Job: join a coil to the power feedthrough of a plasma chamber, at 13.56 MHz and about 22 A.

All sizes are from the chamber wall's centre, with x right, z up and y outward. The feedthrough ends in a flat 16 mm face at y = 40, centred on (x -120, z 80), with an M6 thread. The coil is 6 mm copper tube. Its first leg runs upright at x = -66, from z = 45 to 80, with its near side at y = 42. The coil's next turn begins at x = -55, and your part must not touch it. Round the feedthrough, earthed screw heads reach y = 22; keep 15 mm from them.

The joint to the coil must survive years of warming and cooling, and it also steadies the coil's end. The feedthrough side must come undone for service. Sixty a year, in dry air.

The feedthrough's face is at 40 and the tube's side at 42, so a flat 2 mm sheet fits exactly between them. No bend is needed.

The strap is a slanting band about 31 mm wide. One end has a 6.6 mm hole for the M6 screw and covers the feedthrough's face. The other reaches under the coil's leg, which lies on it for about 24 mm: a long seam for silver solder, strong enough to steady the coil. The right edge stops at x = -60, 5 mm short of the next turn. The earthed screw heads are 18 mm away.

Width matters more than thickness here, since the current keeps to about 0.02 mm of the surface. Copper solders well and conducts well. The outline is laser cut, with corners rounded to 8 mm, or 4 mm beside the coil, because sharp points raise the field. It is tumbled and then plated with 10 µm of silver.

CAD program (FreeCAD, mm):

```python
"""Feed strap."""

import FreeCAD as App
import Part
from FreeCAD import Vector

BUS_X = 120
FEED_Z = 80
FEED_OUT = 40
MATCH_T = 2
COIL_X = -66
CLEARANCE = {3: 3.4, 4: 4.5, 5: 5.5, 6: 6.6, 8: 9}  # ISO 273, medium


def prism(corners, start, end):
    """A polygon; a third number rounds that corner."""
    points = [Vector(c[0], start, c[1]) for c in corners]
    face = Part.Face(Part.makePolygon(points + points[:1]))
    solid = face.extrude(Vector(0, end - start, 0))
    for u, v, radius in (c for c in corners if len(c) == 3):
        middle = Vector(u, (start + end) / 2, v)
        edges = [e for e in solid.Edges if e.CenterOfMass.distanceToPoint(middle) < 0.001]
        solid = solid.makeFillet(radius, edges)
    return solid


x, z = -BUS_X, FEED_Z
shape = [
    (x - 12, z + 12, 8),
    (x - 12, z - 12, 8),
    (COIL_X - 16, z - 38, 8),
    (COIL_X + 6, z - 38, 4),
    (COIL_X + 6, z - 14, 4),
    (x + 10, z + 12, 8),
]
strap = prism(shape, FEED_OUT, FEED_OUT + MATCH_T)
bore = Part.makeCylinder(CLEARANCE[6] / 2, MATCH_T, Vector(x, FEED_OUT, z), Vector(0, 1, 0))
strap = strap.cut(bore)

result = strap
Part.show(result)
```
